- Job: carry a pool robot's cable, coiled, on the handle of its storage caddy.
- Cable: 25 m long, 10 mm thick, 72 g/m, so 18 N. It is coiled by hand in loops about 1.2 m round.
- Mounting face: the underside of the handle, sloping 40° from level and looking down and away from the user.
- Datum: the screw's centre on that face. A 4.8 mm thread-forming screw comes through from above and projects 11 mm.
- A second opening, 5.5 mm wide, lies 20 mm down the slope. The handle's floor there is 3 mm thick.
- The face ends 14 mm up the slope from the screw, where the handle turns upright.
- The hook must not turn when the cable is pulled sideways.
- Outdoors, wet, in sun. 20,000 a year.

25 m in loops of 1.2 m makes 21 turns. Seven side by side in three layers need about 70 mm of length and 30 mm of height. The seat therefore runs straight for about 52 mm before it curves up, and the last two turns lie in the curve. The tip rises 44 mm above the seat's end. The seat climbs about 5° outwards, which helps to keep the loops from creeping to the tip. They don't slide back to the handle by themselves: that takes 11° even at a friction of 0.2.

I mould it in polypropylene, black and stabilised against UV because the plain grade turns brittle in the sun, and part it on its middle plane. It is 30 mm wide so that it doesn't kink the lowest turns. Solid, it would sink and cool slowly, so both sides are hollowed to a 3 mm web with a rim of about 3 mm, which makes an I-section along the whole hook.

One screw bites into a boss in the web. A 5 mm peg enters the second opening and keeps the hook from turning.

CAD program (CadQuery, mm):

```python
"""Cable hook.

x runs up the slope, on the axis of the tube inside the handle; z is square to the mounting face and points into the handle.
The screw's centre on that face lies at (146, 0, -18.875). HOOK and TUBE_KNEE are given upright: x away from the user, z up.
"""

import math
import cadquery as cq

DRAFT = 0.7
SIDES = (1, -1)
BIG_PILOT = 3.9
TUBE_D = 31.75
HANDLE_FLOOR = -TUBE_D / 2
TUBE_KNEE = (-29, 468)
TUBE_RISE = 40
HANDLE_AT = 140  # from the knee to the handle's lower end
HOOK_KEY = 126
HOOK_SCREW = 146
HOOK = [(236, 622, 60), (290, 640, 50), (318, 703, 5), (305, 708, 5), (282, 664, 22), (218, 658)]
HOOK_W = 30


def slope(angle):
    return math.tan(math.radians(angle))


HEAD = (
    cq.Location((TUBE_KNEE[0], 0, TUBE_KNEE[1]))
    * cq.Location((0, 0, 0), (0, 1, 0), -TUBE_RISE)
    * cq.Location((HANDLE_AT, 0, 0))
)


def seen_from(place, corners):
    """A side profile in the coordinates of place."""
    return [
        (*(place.inverse * cq.Location((c[0], 0, c[1]))).toTuple()[0][::2], *c[2:])
        for c in corners
    ]


def outline(corners, inset=0.0, offset=0.0):
    """The side profile through counterclockwise corners (x, z, radius), the first one sharp, drawn in by inset."""
    points = [cq.Vector(c[0], c[1], 0) for c in corners]
    wire = cq.Workplane("XZ").workplane(offset=offset)
    for k, p in enumerate(points):
        a = (p - points[k - 1]).normalized()
        b = (points[(k + 1) % len(points)] - p).normalized()
        turn = math.atan2(a.cross(b).z, a.dot(b))
        inward = cq.Vector(0, 0, 1).cross(a + b).normalized()
        p = p + inward * (inset / math.cos(turn / 2))
        if k == 0:
            wire = wire.moveTo(p.x, p.y)
        elif len(corners[k]) < 3:
            wire = wire.lineTo(p.x, p.y)
        else:
            r = max(corners[k][2] - math.copysign(1, turn) * inset, 0.3)
            reach = r * math.tan(abs(turn) / 2)
            start, end = p - a * reach, p + b * reach
            middle = p + inward * math.copysign(r / math.cos(turn / 2) - r, turn)
            wire = wire.lineTo(start.x, start.y).threePointArc((middle.x, middle.y), (end.x, end.y))
    return wire.close().val()


def ruled(*wires):
    """A loft with straight flanks; those that are flat become true planes."""
    faces = cq.Solid.makeLoft(list(wires), True).Faces()
    faces = [cq.Face.makeFromWires(f.outerWire()) if f.geomType() == "BSPLINE" else f for f in faces]
    return cq.Workplane(obj=cq.Solid.makeSolid(cq.Shell.makeShell(faces)))


def prism(corners, z0, z1, inset=0.0, draft=DRAFT):
    """A drafted extrusion, narrowing from z0 to z1."""
    return ruled(outline(corners, inset, z0), outline(corners, inset + abs(z1 - z0) * slope(draft), z1))


def across(corners, half, inset=0.0):
    """A side profile, extruded to both sides."""
    return cq.Workplane("XZ").add(outline(corners, inset)).toPending().extrude(half, both=True)


def ridge(corners, half, inset=0.0, draft=DRAFT):
    """A profile, extruded to both sides of its parting with draft."""
    return ruled(*(outline(corners, inset + abs(z) * slope(draft), z) for z in (-half, 0, half)))


def pilot(mouth, way, depth, d):
    """A drafted hole for a thread-forming screw."""
    r = d / 2 + 0.06
    return cq.Workplane(obj=cq.Solid.makeCone(r, r - depth * slope(DRAFT), depth, cq.Vector(*mouth), cq.Vector(*way)))


foot, half = HANDLE_FLOOR - 3, HOOK_W / 2
shape = [(118, foot), (140, foot - 11, 16), *seen_from(HEAD, HOOK), (160.5, foot)]

hook = ridge(shape, half, draft=0.55)
for s in SIDES:
    hook = hook.cut(prism(shape, s * half, s * 1.5, 2.8))

boss = cq.Workplane("XY", origin=(HOOK_SCREW, 0, foot - 1)).circle(9.6 / 2).extrude(-18)
hook = hook.union(boss.intersect(across(shape, half, 1.5)))

key = cq.Workplane("XY", origin=(HOOK_KEY, 0, foot - 1)).circle(5 / 2).extrude(3.5)
hook = hook.union(key)  # keeps it from turning

hook = hook.cut(pilot((HOOK_SCREW, 0, foot + 1), (0, 0, -1), 12.7, BIG_PILOT))

result = hook
```
